A wafer's rim is read inside a small round housing, which must hold the optics above the wafer and let the rim in from the front. Take the middle of its foot as datum, +y to the front. Inside hangs a lens barrel 61 mm tall and 59.4 mm across, its lower face 5 mm above the foot; its lid has a 2 mm spigot resting on the barrel and is 72 mm across. The wafer's underside runs 2.5 mm above the foot, and its rim may reach y = -13. A lamp lead comes down between y = -26 and -30 and should be shielded. The flange below is a 72 mm pad with M3 screws on a 66 mm circle at 230, 255, 285 and 310 degrees and a dowel hole at 270. Lid and barrel weigh under 0.5 kg. The air is clean, and 300 are needed yearly.

Barrel and lid decide most of the tower: a 60 mm bore, and a height of 5 + 61 + 2 = 68 mm. I turn it from 6061 tube with a 72 mm outside, which leaves a 6 mm wall. That is the least I want round an M3 thread, with 1.5 mm on each side. Bore and top face come from one chucking, so the lid sits square.

The mouth is milled straight across, 12 mm high, from y = -22 forward. It clears the deepest rim by 9 mm and leaves a wall behind the lamp lead. What remains of the foot is an arc of about 105 degrees. It holds all four screw threads and a 3 mm dowel, enough for the light load above.

The top has four M2 threads in the wall and a pressed dowel that stands out by 2 mm. This single pin lets the lid go on one way only, which matters because the optics are off centre.

The model, in build123d:

```python
"""Tower."""

import math
from build123d import *

PITCH = {2: 0.4, 2.5: 0.45, 3: 0.5, 4: 0.7, 5: 0.8}  # ISO 261 coarse
DOWEL_L = 10
DOWEL_DEEP = 5
DOWEL_DRILL = 2.8
DOWEL_TIGHT = 2.98
LEAD_IN = 0.5
TOWER_D, TOWER_BORE, TOWER_H, MOUTH_H, MOUTH_BACK = 72, 60, 68, 12, -22
TOWER_WALL_R = (TOWER_D + TOWER_BORE) / 4
CAP_DOWEL = 2


def polar(radius, *angles):
    return [(radius * math.cos(math.radians(a)), radius * math.sin(math.radians(a))) for a in angles]


TOWER_SCREWS, TOWER_DOWEL = polar(TOWER_WALL_R, 230, 255, 285, 310), polar(TOWER_WALL_R, 270)
CAP_SCREWS = polar(TOWER_WALL_R, 45, 135, 225, 315)
CAP_DOWEL_AT = polar(TOWER_WALL_R, 90)
LOW, HIGH = (Align.CENTER, Align.CENTER, Align.MIN), (Align.CENTER, Align.CENTER, Align.MAX)


def under(points, z=0):
    return [Location((u, v, z), (180, 0, 0)) for u, v in points]


def over(points, z):
    return [Location((u, v, z)) for u, v in points]


def tapped(places, d, deep=None):
    """A thread at its major diameter; a blind one is drilled three pitches deeper."""
    with Locations(*places):
        Hole(d / 2, deep)
        if deep:
            Hole((d - PITCH[d]) / 2, deep + 3 * PITCH[d])


def reamed(places, d, deep=None):
    """A dowel hole with its lead-in; a blind one is drilled 1 mm deeper."""
    with Locations(*places):
        Hole(d / 2, deep)
        Cone(d / 2, d / 2 + 0.3, 0.3, align=HIGH, mode=Mode.SUBTRACT)
        if deep:
            Hole(DOWEL_DRILL / 2, deep + 1)


def bored(z, d, deep=None):
    """A seat on the piece's axis, entered from z through a lead-in."""
    with Locations((0, 0, z)):
        Hole(d / 2, deep)
        Cone(d / 2, d / 2 + LEAD_IN, LEAD_IN, align=HIGH, mode=Mode.SUBTRACT)


with BuildPart() as tower:
    Cylinder(TOWER_D / 2, TOWER_H, align=LOW)
    chamfer(tower.edges().sort_by(Axis.Z)[-1], 0.3)
    bored(TOWER_H, TOWER_BORE)
    with Locations((0, MOUTH_BACK, 0)):  # the mouth that the wafer's rim runs in
        Box(2 * TOWER_D, TOWER_D, MOUTH_H, align=(Align.CENTER, Align.MIN, Align.MIN), mode=Mode.SUBTRACT)
    tapped(over(CAP_SCREWS, TOWER_H), 2, 6)
    tapped(under(TOWER_SCREWS), 3, 7.5)
    reamed(under(TOWER_DOWEL), DOWEL_TIGHT, DOWEL_DEEP)
    reamed(over(CAP_DOWEL_AT, TOWER_H), DOWEL_TIGHT, DOWEL_L - CAP_DOWEL)

result = tower.part
```
